Please design the magnetic core of a squirrel-cage rotor for a closed two-pole spindle motor. It carries the magnetic field and passes 0.88 N m to the shaft at up to 24,000 rpm, on a 400 Hz supply.

Lengths are from the stator's rear end. The stator runs from 0 to 100 mm, with a 40 mm bore and 18 straight slots. Keep the air gap between 0.25 and 0.35 mm all round. The shaft's seat is ground steel, 22.04 mm across, and runs from 0 to 98.5. A balance ring bears on each end of the core, at 0 and 100, inside a 27 mm circle.

The cage is aluminium, cast straight into the core. Its end rings cover 28 to 39 mm diameter on both faces, and its bars need about 190 mm² of section in all. No metal may run out into the air gap during casting. The torque has to be smooth. We build 3,000 a year.

The stator's 18 slots pass the rotor 18 x 400 = 7,200 times a second at full speed, and solid iron would heat from the eddy currents. The core is therefore a 100 mm stack of stamped 0.35 mm electrical steel.

Fourteen round holes of 4.2 mm form the bars: 14 x 13.9 = 194 mm². On a 34 mm circle they span 29.8 to 38.2 mm, so both end rings cover them fully. They are closed, with 0.6 mm of iron outside each, which keeps the molten aluminium in and is still wider than 1.5 sheets, so it can be stamped. The holes twist by 20° along the stack. That is one stator slot pitch, 360 / 18, so no bar meets a whole slot at once, and the torque is smoother.

The bore is ground to 22 mm after casting and shrunk on the shaft with 0.04 mm of interference, which carries the torque. The outside is then ground on the shaft to 39.4 mm, for an even gap of 0.3 mm.

The part in CadQuery (millimetres):

```python
"""Rotor core."""

import cadquery as cq

STACK = 100
STATOR_BORE = 40
AIR_GAP = 0.3
ROTOR_OD, ROTOR_BORE = STATOR_BORE - 2 * AIR_GAP, 22
BARS, BAR_D, BAR_CIRCLE, SKEW = 14, 4.2, 34, 20


def rotor_bars():
    return (
        cq.Workplane("XY")
        .polarArray(BAR_CIRCLE / 2, 0, 360, BARS)
        .circle(BAR_D / 2)
        .twistExtrude(STACK, SKEW)
    )


stock = 0

bars = rotor_bars()
core = (
    cq.Workplane("XY")
    .circle(ROTOR_OD / 2 + stock)
    .circle(ROTOR_BORE / 2 - stock)
    .extrude(STACK)
    .cut(bars)
)

result = core
```
